Two toothed belts pull a gantry's bridge, one on each side, and each needs a shaft that brings it the torque of a reducer in the middle; that makes 400 shafts a year. Outward from the shaft's inner end, a coupling's clamp hub grips at 9 to 29 mm, bearings stand at 62 and 337 mm, and a belt pulley with a keyway for a 6 mm key fills 366 to 406 mm with its belt centred at 391 mm; all have 20 mm bores, and a guide rail's seat blocks the way at 422 mm. At worst the belt, on a radius of 23.9 mm, asks for 21 N m and, with its pretension, pulls sideways with up to 1.8 kN, at 400 rpm.

All the bores are 20 mm, so the shaft can be one plain diameter. I cut it from ground C45 bar at 19.98 mm: hub, bearings and pulley slide on, and only the ends are turned, to 410 mm with 0.5 mm chamfers. It ends 4 mm past the pulley.

The belt pulls 54 mm outside the outer bearing: 1,800 x 54 = 97 N m, or 124 MPa in bending. At the keyway, taken as a 16.5 mm round, 21 N m gives 24 MPa in shear. C45 carries both. Twist between coupling and key moves the belt by about 0.15 mm.

The keyway is 6 mm wide, 32 mm long and 3.5 mm deep, milled from 366 to 398 mm. The clamp hub needs none. Blackening protects the shaft without changing its fit.

CAD program (FreeCAD, mm):

```python
"""Cross shaft."""

import FreeCAD as App
import Part
from FreeCAD import Vector

PULLEY_HUB = 10
KEY_Z = 1 - PULLEY_HUB  # middle of a key, from the middle of its pulley
LEAD_IN = 0.5
SLIP = 0.02
GAUGE = 1050
X_BELT_IN = 46
SHAFT_D = 20
SHAFT_FROM = 88
SHAFT_TO = 498
X_KEY = (6, 32, 3.5)
BELT_OUT = GAUGE / 2 - X_BELT_IN


def keyway(d, key, z):
    width, length, depth = key
    x, r = d / 2 - depth, width / 2
    low, high = z - length / 2 + r, z + length / 2 - r
    outline = Part.Wire([
        Part.LineSegment(Vector(x, r, low), Vector(x, r, high)).toShape(),
        Part.Arc(Vector(x, r, high), Vector(x, 0, high + r), Vector(x, -r, high)).toShape(),
        Part.LineSegment(Vector(x, -r, high), Vector(x, -r, low)).toShape(),
        Part.Arc(Vector(x, -r, low), Vector(x, 0, low - r), Vector(x, r, low)).toShape(),
    ])
    return Part.Face(outline).extrude(Vector(d - x, 0, 0))


length = SHAFT_TO - SHAFT_FROM
part = Part.makeCylinder((SHAFT_D - SLIP) / 2, length)
part = part.makeChamfer(LEAD_IN, [e for e in part.Edges if isinstance(e.Curve, Part.Circle)])
part = part.cut(keyway(SHAFT_D, X_KEY, BELT_OUT + KEY_Z - SHAFT_FROM))

result = part
Part.show(result)
```
